Carry a magnetic encoder ring (bore 26 mm, outside 37, 1.5 thick) on the end of a Ø19.99 tube with an 18 mm bore that turns with a robot joint's output. From the tube's end, measured back along the tube, the sensor faces lie at 2.5 mm, and the ring's near face must stand 0.5 ± 0.05 beyond them. A bearing's face is at 10. Another hub, spinning at up to 3,200 rpm, surrounds the place: a Ø38.5 recess with its floor at 6.2, and a Ø27 hole beyond. A shim, nominally 0.8 thick, goes on the tube's end to set the gap. The sensors' board leaves a Ø28 hole round the hub. Wires pass through, in a bush pressed into the tube's bore (Ø18.03, with a Ø24 flange that lies on the hub's end), and the hub must come off for service once board and bush are out. Yearly need: 1,500.

The gap to the sensors is the point of this part, so its length has to be set by the shim and nothing else. A lip 0.8 mm thick, bored Ø18.2, seats on the shim at the tube's end. The ring lies against a thin flange whose face comes 4.5 mm from that end, which puts the ring's near face at 3.0.

I turn it from 6061, which is non-magnetic and so leaves the ring's field alone. The Ø20 bore has 0.01 mm of play on the tube, and the ring sits on a Ø25.96 spigot.

The flange is Ø36 × 0.8 and stays 0.9 mm from the spinning hub's floor. A Ø23 nose lengthens the grip on the tube and ends 1 mm before the bearing.

Two M2 set screws at 90° hold the hub, so it comes off without a puller. Their threads lie beside the ring, in a wall 3 mm thick.

The part in OpenSCAD (millimetres):

```openscad
// Large output encoder hub. Its lip seats on the shim at the wire tube's end; its nose stays clear of the tube's bearing.
// The tube's end lies at z = -52.5, and +z runs back along the tube.

$fn = 96;

SLIP = 0.04;  // play of a spigot
CLOSE = 0.01;  // play of the spigots and seats that centre motor shaft and encoders; they are fine-turned to H6/h6
EDGE = 0.3;  // broken edge
SHIM = 0.8;  // on the wire tube's end; picked from 0.1 to 1.5 in steps of 0.05, it sets the output encoder's gap to 0.5 within 0.05
HUB_WALL = 0.8;  // flange, web and lip of the encoder hubs
SET_M = 2;
SET_SCREW = 3;
SET_SCREW_ANGLES = [0, 90];

// Output flange and wire tube
tube_bore = 18;
tube_seat = 20;

// Brake, encoders and board
ring_seat = -48;
shaft_end = ring_seat + 2.5;
tube_bearing = shaft_end + 3;
tube_end = ring_seat - 2.5 - SET_M;
shim_seat = tube_end - SHIM;
hub_end = shim_seat - HUB_WALL;
output_ring_d = 37;
output_ring_bore = 26;

front = tube_bearing - 1;
flange = ring_seat + HUB_WALL;
nose = tube_seat + 3;
hub = output_ring_bore - SLIP;

module half_section() {
    polygon([
        [tube_seat / 2 + EDGE, front],
        [nose / 2 - EDGE, front],
        [nose / 2, front - EDGE],
        [nose / 2, flange],
        [(output_ring_d - 1) / 2, flange],
        [(output_ring_d - 1) / 2, ring_seat],
        [hub / 2, ring_seat],
        [hub / 2, hub_end + EDGE],
        [hub / 2 - EDGE, hub_end],
        [(tube_bore + 0.2) / 2, hub_end],
        [(tube_bore + 0.2) / 2, shim_seat],
        [tube_seat / 2, shim_seat],
        [tube_seat / 2, front - EDGE]
    ]);
}

module set_screw_holes() {
    depth = SET_SCREW + EDGE;
    outside = (tube_seat - CLOSE) / 2 + SET_SCREW + CLOSE;
    for (angle = SET_SCREW_ANGLES)
        rotate([0, 0, angle])
            translate([outside - depth, 0, tube_end + SHIM + SET_M / 2])
                rotate([0, 90, 0])
                    cylinder(d = SET_M, h = depth);
}

difference() {
    rotate_extrude() half_section();
    set_screw_holes();
}
```
